Each of a robot's four axes needs a flag that tells an optical switch when the carriage is home, so 1,600 a year, all alike.

The flag sits on a flat face with two M3 threads, 10 apart along the travel. Measure from the point midway between them. At home the switch's fork spans 35 to 41 along the travel. Its gap is 5 wide, centred 0.75 off the face on the flag's side; the gap's mouth is 1.5 above the threads' line and its floor 7.5 below.

On the vertical axis the same flag enters a fork end-on. At home that fork's mouth is 38 away and its floor 47, and the carriage can overrun by 5.2 on its buffer. The fork is 6 wide there, centred on the threads' line, and its gap, also 5, is centred 0.76 off the face. Beside the flag a web of the carriage stands out from the face, 5 from the threads' line. No load but its own acceleration, in clean indoor air.

A flat strip does both jobs, so I cut it by laser from 1.52 mm DC01 and zinc it. In the 5 mm gap it leaves about 1.7 on each side.

The end-on fork decides the length. The tip must pass the mouth at 38, yet stay short of the floor at 47 after 5.2 of overrun, so it may reach 41.8 at most. I end it at 41: 3 inside the fork at home, and 0.8 from the floor on the buffer. The same tip just spans the other fork.

The strip is 9 high, centred on the threads. That covers the 6 mm fork end-on, and leaves 3 above the floor of the side-on one. Two 3.4 mm holes take the M3 screws, and the corners have 1 mm radii.

The web on the vertical axis limits the height. A strip 10 high would have no room beside it: its edge would lie 5 from the threads' line, and so does the web. The holes give only 0.2 of play, which the tolerances of web, threads and strip can use up. At 9 high, the strip leaves 0.5 to the web.

The model, in CadQuery:

```python
"""Home flag. The point midway between the threads, on the face, is at (0, 0.75, 7); the tip points to -X."""

import cadquery as cq

THIN = 1.52
CLEARANCE = {3: 3.4, 4: 4.5, 5: 5.5, 6: 6.6, 8: 9}

ANCHOR_Y = 0.75
FLAG_X = (-41, 15)

flag = (
    cq.Workplane("XZ", origin=(0, ANCHOR_Y, 7))
    .center(sum(FLAG_X) / 2, 0)
    .rect(FLAG_X[1] - FLAG_X[0], 2 * 4.5)  # 0.5 clear of the web on the vertical axis
    .extrude(THIN)
    .edges("|Y")
    .fillet(1)
    .faces("<Y")
    .workplane(origin=(0, 0, 7))
    .pushPoints([(-5, 0), (5, 0)])
    .hole(CLEARANCE[3])
)

result = flag
```
